For the blind end of a 6 mm bore cylinder we need a removable plug, 1,500 a year. Fitters take it out to reach the piston, so it has to go back without harming its seal.

Working inwards from the body's rear face: an 8 mm mouth holds an 8 mm circlip, whose inner face is at 1.6 mm and whose groove ends at 1.7 mm. From 2.77 mm a 30° cone leads to a 7 mm seat. The plug must not block the circlip's groove during fitting. The piston's rubber washer, 5 mm across, lands on the plug 6.7 mm deep with 37 N. A 2.95 mm boss stands 0.6 mm out of the washer, and the washer can squeeze by up to 1.5 mm. An air hole of 1.5 mm opens into the seat, centred 6.7 mm deep. The O-ring in stock is 5.5 × 1 mm. Test pressure is 1.05 MPa.

The circlip and the washer set the length: 6.7 − 1.6 = 5.1 mm. I turn the plug from C360 brass in two set-ups, as both ends have features.

The flange is 7.85 mm across and ends in a 30° cone. On the way in it stops on the body's cone, just below the circlip's groove, so the ring always snaps in. Pressure then holds the plug against the ring: 38.5 mm² · 1.05 MPa = 40 N.

The spigot is 6.9 mm across. The O-ring's groove has a 5.5 mm root, which squeezes the cord by a quarter, and it ends before the air hole begins. The inner end sits across the middle of that hole, so a 0.4 mm chamfer there widens the air's way in.

A pocket 3.4 mm wide and 2.1 mm deep takes the piston's boss: 0.6 mm of boss plus 1.5 mm of squeeze. Up to that squeeze, metal doesn't meet metal.

The model, in FreeCAD:

```python
"""Rear cover 6."""

import math
import FreeCAD as App
import Part
from FreeCAD import Vector

BORES = (6, 10, 16)


def by_bore(*values):
    """One value for each of the 6, 10 and 16 mm slides."""
    return dict(zip(BORES, values))


STROKE = 10  # from bumper to bumper; their squeeze under air uses the tolerance of 0 to +1
FINE_BREAK = 0.15  # on edges beside a narrow bearing face
LEAD_ANGLE = 30  # of every step that a seal passes
BODY_L = by_bore(41, 45, 52)
MOUTH_D = by_bore(8, 12, 17)
RING_EDGE = by_bore(0.8, 1.2, 1.5)
RING_T = by_bore(0.8, 1, 1)
SEAT_D = by_bore(7, 11, 16.5)  # of a cover; wider than the free piston seal, which so passes the cross hole untouched
HEAD_L = by_bore(4.2, 5.6, 7)
MAGNET_T = by_bore(2, 2.5, 4)
MAGNET_PLAY = 0.2  # twice the magnet's tolerance, filled with adhesive
BOSS_D = by_bore(3, 5, 7)  # the holder's reamed hole
HOLDER_T = by_bore(1.7, 2.4, 3)
BUMPER_T = by_bore(2.5, 3, 3)  # as soft as the stroke's tolerance allows, to spare the carriage
BUMPER_GIVE = by_bore(1.5, 1.8, 1.8)  # room for the squeeze of a blow
LIP_L = 0.6  # keeps the rear bumper on the boss
BUSH_END_X = by_bore(-11.2, -11, -13)  # inner face of the front cover
FLANGE_L = 1  # up to the cone that stops the cover on its way in
FLANGE_PLAY = 0.15
SPIGOT_PLAY = 0.1  # the coats of seat and cover take up to half of it
NOSE = by_bore(0.4, 0.6, 0.8)  # chamfer at a cover's inner end, which lets the air in
ORING_D = by_bore(5.5, 9.5, 15)
ORING_CORD = 1
REAR_ORING_AT = 3.1
GLAND = 1.4  # width of an O-ring's groove, in cords
BOSS_ROOM = 0.4  # round the boss in the rear cover's recess


def lead(step):
    """Length of the lead-in over that step in diameter."""
    return step / 2 / math.tan(math.radians(LEAD_ANGLE))


RING_DEPTH = {b: RING_EDGE[b] + RING_T[b] for b in BORES}  # the air holds cover and ring against the groove's outer wall
HUB_END = {b: HEAD_L[b] + MAGNET_T[b] + MAGNET_PLAY for b in BORES}
PISTON_L = {b: HUB_END[b] + HOLDER_T[b] for b in BORES}
REAR_END_X = {b: BUSH_END_X[b] - STROKE - PISTON_L[b] - 2 * BUMPER_T[b] for b in BORES}
REAR_COVER_L = {b: BODY_L[b] + REAR_END_X[b] - RING_DEPTH[b] for b in BORES}


def half_section(outline):
    """Half section of a round shape from its outline of (diameter, z), closed along the axis."""
    points = [Vector(d / 2, 0, z) for d, z in outline]
    first = [Vector(0, 0, points[0].z)] if points[0].x else []
    last = [Vector(0, 0, points[-1].z)] if points[-1].x else []
    points = first + points + last
    return Part.Face(Part.makePolygon(points + points[:1]))


def ring_section(inner, outer, middle, width):
    """Half section of a groove or a flat ring."""
    low, high = middle - width / 2, middle + width / 2
    points = [Vector(inner / 2, 0, high), Vector(outer / 2, 0, high),
              Vector(outer / 2, 0, low), Vector(inner / 2, 0, low)]
    return Part.Face(Part.makePolygon(points + points[:1]))


def cover_outline(b, length):
    """Flange, cone and spigot of a cover, from its outer face at z = 0."""
    flange, spigot, c = MOUTH_D[b] - FLANGE_PLAY, SEAT_D[b] - SPIGOT_PLAY, FINE_BREAK
    return [(flange - 2 * c, 0), (flange, -c), (flange, -FLANGE_L), (spigot, -FLANGE_L - lead(flange - spigot)),
            (spigot, NOSE[b] - length), (spigot - 2 * NOSE[b], -length)]


b = 6

length = REAR_COVER_L[b]
origin, axis = Vector(0, 0, 0), Vector(0, 0, 1)
cover = half_section(cover_outline(b, length)).revolve(origin, axis, 360)
groove = ring_section(ORING_D[b], MOUTH_D[b], -REAR_ORING_AT, GLAND * ORING_CORD).revolve(origin, axis, 360)
recess = Part.makeCylinder((BOSS_D[b] + BOSS_ROOM) / 2, LIP_L + BUMPER_GIVE[b], Vector(0, 0, -length))
cover = cover.cut(groove).cut(recess)

result = cover
Part.show(result)
```
